The elbow of a powered arm turns on this axle, which also takes the drive from a gear wheel to the forearm's shell. Take the shell's flat outer face as zero and measure outward.

The shell has a 6 mm bore on the axis, three M4 threads on a 16 mm circle, and a 4 mm dowel, 4 proud, on the same circle midway between two threads. A bearing, 25 bore and 7 wide, sits at 37.5 to 44.5. Another bearing across the elbow fixes the shell sideways, so this one must not. The wheel is 8 wide, starts at 46.5, and has the same pattern of holes with a 6 mm bore.

Peak torque 16 N m; the teeth push with 760 N. A motor passes 20 mm from the axis. Light weight matters, since the shoulder's motors carry it. Two a year.

The axle is a long spacer that carries torque, so I turn it from 7075-T6 bar, about a third the weight of steel.

Three M4 screws run right through from the wheel into the shell and clamp all three parts. Should they slip, the dowel takes everything: 16 N m at 8 mm is 2,000 N, or 125 MPa on its 4 x 4 mm in the aluminium, well under yield. The outer end has a second dowel for the wheel. Short 6 mm spigots at both ends centre shell and wheel.

The body is 28 mm, 6 clear of the motor. It steps to 25 for the bearing at 37, half a millimetre before the inner ring, so that the axle can float there and the other bearing alone locates the elbow. A ring's bore may be up to 0.01 under 25, so it could grip a seat of a full 25. The seat is therefore 25 f6, which is 0.020 to 0.033 under, and slides in the ring with a play of 0.010 to 0.033. The teeth push 9.5 mm beyond the bearing's middle; that 7 N m is little for a 25 mm section. The holes are made on the mill from both ends.

CAD program (build123d, mm):

```python
"""Elbow axle."""

import math
from typing import NamedTuple
from build123d import *

def polar(radius, angle):
    return radius * math.cos(math.radians(angle)), radius * math.sin(math.radians(angle))


def circle_of(diameter, count, z=0, first=45):
    return [Pos(*polar(diameter / 2, first + 360 * k / count), z) for k in range(count)]


class Screws(NamedTuple):
    """A set of like screws; each spot is the seat of a head, its z out of the work."""
    head: str
    m: float
    length: float
    spots: list

    def at(self, place):
        return self._replace(spots=[place * spot for spot in self.spots])


class Dowels(NamedTuple):
    """A set of like dowels; each spot lies in the joint's face, its z out of the piece that they are pressed into."""
    d: float
    length: float
    proud: float
    spots: list

    @property
    def tight(self):
        return self.d - TIGHT

    @property
    def slip(self):
        return self.d + LOOSE

    def at(self, place):
        return self._replace(spots=[place * spot for spot in self.spots])


class Bearing(NamedTuple):
    code: str
    bore: float
    outside: float
    width: float

    @property
    def seat(self):
        """The housing's bore, N7."""
        return self.outside - (0.01 if self.outside < 20 else 0.02)


class Gear(NamedTuple):
    module: float
    teeth: int
    face: float
    bore: float = 0
    hub: float = 0  # behind the teeth
    nose: float = 0  # ahead of them

    @property
    def pitch(self):
        return self.module * self.teeth / 2

    @property
    def tip(self):
        return self.pitch + self.module


CAP = "Cap screw"
CLEARANCE = {2: 2.4, 2.5: 2.9, 3: 3.4, 4: 4.5, 5: 5.5, 6: 6.6}
COUNTERBORE = {2: 4.3, 2.5: 5, 3: 6, 4: 7.5, 5: 9, 6: 11}
PLAY = 0.04
TIGHT, LOOSE = 0.02, 0.03  # a dowel's hole is reamed this much under, and the one that slips over it this much over
B6805 = Bearing("6805", 25, 37, 7)
FLOAT = 0.5
SEAT_PLAY = 0.026  # the middle of f6, so that the bearing's seat slides in the inner ring
ELBOW_WHEEL = Gear(1.5, 30, 8, 6)
HEAD_SUNK = 0.2
ELBOW_FLAT = 59.5
CHEEK_IN = -97
CHEEK_T = B6805.width + 1
CHEEK_OUT = CHEEK_IN - CHEEK_T
AXLE_D, AXLE_PILOT, AXLE_SEAT = 28, 5, -CHEEK_IN - ELBOW_FLAT - FLOAT  # the other bearing, across the elbow, alone locates it
AXLE_END = -CHEEK_OUT - ELBOW_FLAT + 1
AXLE_SCREWS = Screws(CAP, 4, 60, circle_of(16, 3, AXLE_END + ELBOW_WHEEL.face - 4, -25))
AXLE_DOWEL = Dowels(4, 10, 4, [Pos(*polar(8, 35))])  # one at each end
DOWN = (Align.CENTER, Align.CENTER, Align.MAX)


def outline(plane, corners):
    """A sketch through corners (u, v), or (u, v, radius) where rounded."""
    arcs = []
    for before, corner, after in zip(corners[-1:] + corners[:-1], corners, corners[1:] + corners[:1]):
        p, radius = Vector(corner[:2]), sum(corner[2:])
        a, b = (Vector(before[:2]) - p).normalized(), (Vector(after[:2]) - p).normalized()
        half = math.radians(a.get_angle(b)) / 2
        reach = radius / math.tan(half)
        arcs.append((p + a * reach, p + (a + b).normalized() * (radius / math.sin(half) - radius), p + b * reach))
    with BuildSketch(plane) as sketch:
        with BuildLine():
            for (start, middle, end), following in zip(arcs, arcs[1:] + arcs[:1]):
                if start != end:
                    ThreePointArc(start, middle, end)
                if end != following[0]:
                    Line(end, following[0])
        make_face()
    return sketch.sketch


def chamfered(*corners):
    """A turned section as (radius, z) points, from corners (diameter, z), or (diameter, z, chamfer)."""
    points = [Vector(c[0] / 2, c[1]) for c in corners]
    section = []
    for k, (p, corner) in enumerate(zip(points, corners)):
        ends = [p + (q - p).normalized() * corner[2] for q in (points[k - 1], points[(k + 1) % len(points)])] if corner[2:] else [p]
        section += [(round(e.X, 4), round(e.Y, 4)) for e in ends]
    return section


def turn(section, mode=Mode.ADD):
    revolve(outline(Plane.XZ, section), Axis.Z, mode=mode)


def holes(spots, d, depth):
    with Locations(*spots):
        Cylinder(d / 2, depth, align=DOWN, mode=Mode.SUBTRACT)


def clear(screws, sunk=0):
    """Clearance holes; sunk: a counterbore's depth, or True for one that hides the head."""
    sunk = screws.m + HEAD_SUNK if sunk is True else sunk
    holes(screws.spots, CLEARANCE[screws.m], screws.length)
    if sunk:
        holes([spot * Pos(0, 0, sunk) for spot in screws.spots], COUNTERBORE[screws.m], sunk)


def pressed(dowels, depth=None):
    holes(dowels.spots, dowels.tight, depth or dowels.length - dowels.proud + 1)


def slipped(dowels, depth=None):
    holes([spot * Rot(180, 0, 0) for spot in dowels.spots], dowels.slip, depth or dowels.proud + 1)


AXLE_SECTION = chamfered(
    (0, -AXLE_PILOT), (ELBOW_WHEEL.bore - PLAY, -AXLE_PILOT, 0.5), (ELBOW_WHEEL.bore - PLAY, 0), (AXLE_D, 0, 0.3), (AXLE_D, AXLE_SEAT, 0.3), (B6805.bore - SEAT_PLAY, AXLE_SEAT),
    (B6805.bore - SEAT_PLAY, AXLE_END, 0.5), (ELBOW_WHEEL.bore - PLAY, AXLE_END), (ELBOW_WHEEL.bore - PLAY, AXLE_END + ELBOW_WHEEL.face, 0.5), (0, AXLE_END + ELBOW_WHEEL.face))

with BuildPart() as axle:
    turn(AXLE_SECTION)
    clear(AXLE_SCREWS)
    pressed(AXLE_DOWEL.at(Pos(0, 0, AXLE_END)))
    slipped(AXLE_DOWEL)

result = axle.part
```
